- Half of a toy robot's upper arm, which is also a fire truck's ladder. Two halves meet at the arm's mid-plane.
- Datum: shoulder bolt's axis, z = 0 at the mid-plane, y along the arm.
- Shoulder: a fork with flat cheeks at z ±11, drawn together by a 7 mm bolt with up to 700 N.
- Elbow, at y = 43: a 5.3 mm pin, fixed in a fork with cheeks at z ±11.1.
- Both joints turn by hand and must keep their angle, whether or not a child has tightened the bolt.
- Forearm and accessory put up to 0.04 N m on the shoulder joint.
- Survives drops from 850 mm.
- 200,000 halves a year, at the lowest tool cost.

Tool cost asks for one mould, so the half is made to fit its own twin turned over. A peg at x 4.6 faces a hole at x -4.6, both halfway along. The two forks hold the halves together, and no screw is needed.

It is an ABS moulding with 1.5 mm side walls. A 10.6 mm tube round the shoulder bolt takes the clamp: 700 N on 48 mm² is 15 MPa, and at worst 29 MPa on the 24 mm² land at its outer end, inside the ring's groove.

Friction comes from O-rings. At the shoulder a 9 x 1.5 mm ring lies in a face groove 1.2 mm deep and stands 0.3 mm proud, so it presses on the cheek even when the bolt is slack. The wall behind that groove is thickened to 1.5 mm; the plain face would leave 0.6. At the elbow a 5 x 1.5 mm ring sits in a gland that opens at the seam, where the core can form it.

Truss shapes, 0.7 mm deep, make the face a ladder.

The model, in build123d:

```python
"""Ladder boom. One of two like halves, which the forks at shoulder and elbow shut in; the origin is on the shoulder bolt."""

from math import atan2, cos, radians, sin, tan
from build123d import *

WALL = 1.5
DRAFT = 1
FINE = 0.7
GAP = 0.2
TIGHT = 0.08
BOSS_D = 5.2
DOWEL = 2.4
DOWEL_L = 2.6
DOWEL_POST = 4
BOLT_CLEAR = 7.4
BOLT_TUBE = 10.6
RING = (5, 1.5)
BIG_RING = (9, 1.5)
HIP_RING = (13, 2.5)
SQUEEZE, GLAND_WIDTH, HINGE_PIN = 0.2, 4 / 3, 5.3
BOOM_HALF = 11
LADDER_L = 43
LADDER_HALF = 10.5
TRUSS = [[(7.5, 19), (-0.5, 27), (7.5, 34)], [(-7.5, 13), (0, 18.5), (-7.5, 25)], [(7.5, 11), (7.5, 15.5), (1, 11)], [(-7.5, 29), (-1.5, 34), (-7.5, 35)]]
TOP = Plane.XY
ADD = Mode.ADD
CUT = Mode.SUBTRACT
TOOL = Mode.PRIVATE
KEEP = Mode.SUBTRACT  # taken out of a hollow before that is cut, so it stays as a rib or boss


def sketch(points, inset=0):
    """A closed outline through corners (u, v) or (u, v, radius), drawn inset inside them."""
    if sum(a[0] * b[1] - b[0] * a[1] for a, b in zip(points, [*points[1:], points[0]])) < 0:
        points = points[::-1]
    corners, arcs = [Vector(p[0], p[1]) for p in points], []
    for k, here in enumerate(corners):
        come, go = (here - corners[k - 1]).normalized(), (corners[(k + 1) % len(corners)] - here).normalized()
        turn = atan2(come.cross(go).Z, come.dot(go))
        side = 1 if turn > 0 else -1
        inward = Vector(-come.Y - go.Y, come.X + go.X).normalized()
        tip = here + inward * (inset / cos(turn / 2))
        r = max(points[k][2] - side * inset, 0.3) if len(points[k]) > 2 and points[k][2] else 0
        reach = r * tan(abs(turn) / 2)
        arcs.append((tip - come * reach, tip + inward * (side * r * (1 / cos(turn / 2) - 1)), tip + go * reach, r))
    edges = []
    for (start, mid, end, r), following in zip(arcs, [*arcs[1:], arcs[0]]):
        if r:
            edges.append(Edge.make_three_point_arc(start, mid, end))
        if (following[0] - end).length > 1e-5:
            edges.append(Edge.make_line(end, following[0]))
    return Face(Wire(edges))


def rect(u0, u1, v0, v1, r=0):
    return [(u0, v0, r), (u1, v0, r), (u1, v1, r), (u0, v1, r)]


def polar(r, angle, centre=(0, 0)):
    return (centre[0] + r * cos(radians(angle)), centre[1] + r * sin(radians(angle)))


def lean(height, draft=DRAFT):
    return abs(height) * tan(radians(draft))


def feature(solid, mode):
    if mode != TOOL:
        add(solid, mode=mode)
    return solid


def pad(plane, points, start, end, mode=ADD, inset=0, draft=DRAFT, edge=0, bevel=0):
    """Extrudes an outline from start to end with draft (negative: it widens); the far edge is rounded or bevelled."""
    levels = [(start, inset), (end, inset + lean(end - start, draft))]
    if bevel:
        knee = end - bevel * (1 if end > start else -1)
        levels[1:] = [(knee, inset + lean(knee - start, draft)), (end, levels[1][1] + bevel)]
    solid = Solid.make_loft([(plane.offset(h) * sketch(points, i)).outer_wire() for h, i in levels], ruled=True)
    if edge:
        solid = solid.fillet(edge, solid.faces().sort_by(Axis(plane.origin, plane.z_dir))[-1 if end > start else 0].edges())
    return feature(solid, mode)


def spin(plane, centre, profile, mode=ADD, inset=0, start=0, arc=360):
    """Revolves a profile of (radius, height) corners about the plane's normal through centre."""
    origin = plane.from_local_coords((*centre, 0))
    radial = plane.x_dir * cos(radians(start)) + plane.y_dir * sin(radians(start))
    section = Plane(origin, radial, radial.cross(plane.z_dir)) * sketch(profile, inset)
    return feature(Solid.revolve(section, arc, Axis(origin, plane.z_dir)), mode)


def rod(plane, centre, d, start, end, mode=ADD, draft=0, edge=0, bevel=0):
    """A round boss or hole, d across at start, with draft towards end (negative: it widens)."""
    r, way = d / 2 - lean(end - start, draft), 1 if end > start else -1
    tip = [(r, end - way * bevel), (r - bevel, end)] if bevel else [(r, end, edge)]
    return spin(plane, centre, [(0, start), (d / 2, start), *tip, (0, end)], mode)


def dowel(plane, at, start, way, d=DOWEL):
    """A short peg that lines up two halves in a hole d across its flats."""
    rod(plane, at, d + TIGHT, start, start + way * DOWEL_L, bevel=0.3)


def flats(d, at, count=6):
    """A polygonal hole: its flats crush on a round peg, and so take up the scatter of moulding without splitting the boss."""
    return [polar(d / 2 / cos(radians(180 / count)), k * 360 / count, at) for k in range(count)]


def dowel_hole(plane, at, mouth, floor, d=DOWEL, count=6):
    """Straight for the peg's length, with a lead-in, and drafted beyond."""
    way, depth = 1 if floor > mouth else -1, abs(floor - mouth)
    levels = [(0, -0.25), (0.25, 0), (min(depth, DOWEL_L), 0), *([(depth, lean(depth))] if depth > DOWEL_L else [])]
    add(Solid.make_loft([(plane.offset(mouth + way * h) * sketch(flats(d, at, count), i)).outer_wire() for h, i in levels], ruled=True), mode=CUT)


def eye(plane, at, pin, start, end, ring=None):
    """A running hole for a hinge pin, whose core is drawn out at start; with a ring, its gland opens there."""
    rod(plane, at, pin + GAP, end, start, CUT, draft=-FINE)
    if ring:
        cord = ring[1]
        rod(plane, at, pin + 2 * cord * (1 - SQUEEZE), start, start + GLAND_WIDTH * (cord if end > start else -cord), CUT, draft=DRAFT if ring is HIP_RING else 0)


def ring_backing(side):
    """In a boom's hollow: the thicker wall behind the groove at its root."""
    reach = BIG_RING[0] / 2 + GLAND_WIDTH * BIG_RING[1] + WALL + GAP
    pad(TOP, rect(-15, 15, -15, reach), side * (BOOM_HALF - BIG_RING[1] * (1 - SQUEEZE) - WALL), side * BOOM_HALF, KEEP, draft=-FINE)


def ring_groove(side):
    """Round the bolt at a boom's root: its ring stands proud, and so presses on the fork however the bolt has settled."""
    inner, cord = BIG_RING[0] / 2 + 0.15, BIG_RING[1]
    spin(TOP, (0, 0), rect(inner, inner + GLAND_WIDTH * cord, side * BOOM_HALF, side * (BOOM_HALF - cord * (1 - SQUEEZE))), CUT)


plan, pins = rect(-LADDER_HALF, LADDER_HALF, -LADDER_HALF, LADDER_L + LADDER_HALF, LADDER_HALF - 0.1), (4.6, LADDER_L / 2)
with BuildPart() as half:
    pad(TOP, plan, 0, BOOM_HALF, bevel=1.2)
    with BuildPart(mode=CUT):
        pad(TOP, plan, 0, BOOM_HALF - WALL - 0.3, inset=WALL, bevel=0.5)
        for y in (0, LADDER_L):
            rod(TOP, (0, y), BOLT_TUBE, 0, BOOM_HALF, KEEP, draft=-FINE)
        rod(TOP, pins, DOWEL_POST, 0, BOOM_HALF, KEEP, draft=-FINE)
        rod(TOP, (-pins[0], pins[1]), BOSS_D, 0, BOOM_HALF, KEEP, draft=-FINE)
        ring_backing(1)
    ring_groove(1)
    dowel(TOP, pins, 0, -1)
    dowel_hole(TOP, (-pins[0], pins[1]), 0, BOOM_HALF - WALL - 0.3)
    rod(TOP, (0, 0), BOLT_CLEAR - GAP, 0, BOOM_HALF, CUT, draft=-FINE)
    eye(TOP, (0, LADDER_L), HINGE_PIN, 0, BOOM_HALF, RING)
    for bay in TRUSS:
        pad(TOP, bay, BOOM_HALF, BOOM_HALF - 0.7, CUT, draft=15)

result = half.part
```
